A satellite antenna with a built-in compass has to stand clear of a drone's battery leads, with its base at least 100 mm above the frame's upper plate. The mast between them is glued into a foot, whose 6.2 mm bore is 20 mm deep with its floor 16 mm above the plate, and into a seat under the antenna with a 6.2 mm bore 6 mm deep and 4 mm of floor. A 2 mm spring pin crosses each bore at half its depth, both in the same direction, so that the compass keeps its heading. Someone's hand may push the antenna sideways with 50 N. It must not disturb the compass; 300 a year.

The compass rules out steel, and the push asks for strength in a thin rod. A 50 N push about 81 mm above the foot gives 4.1 N m at the foot's top, or 191 MPa in a solid 6 mm rod.

The weaker place is the pin hole halfway down the foot. About half the moment is left there, but the 2 mm hole cuts the section modulus from 21 to 10 mm³, so it sees about 200 MPa, and more at the hole's edge. 6061, which yields near 275 MPa, would leave little margin; 7075 yields near 500 MPa.

The rod is sawn to 90 mm, which puts the antenna's base 110 mm above the plate. Two parallel 2 mm holes, 10 and 87 mm from the lower end, take the pins. They are drilled in one jig, so that foot and seat can't end up turned against each other.

The model, in CadQuery:

```python
"""Mast."""

import cadquery as cq

MAST_D = 6
MAST_L = 90
MAST_GRIP = 20
MAST_PIN = (2, 10)
SEAT_GRIP = 6

MAST_PINS = (MAST_GRIP / 2, MAST_L - SEAT_GRIP / 2)  # up the mast

pin_holes = (
    cq.Workplane("YZ")
    .pushPoints([(0, z) for z in MAST_PINS])
    .circle(MAST_PIN[0] / 2)
    .extrude(MAST_PIN[1], both=True)
)

mast = cq.Workplane("XY").circle(MAST_D / 2).extrude(MAST_L).cut(pin_holes)

result = mast
```
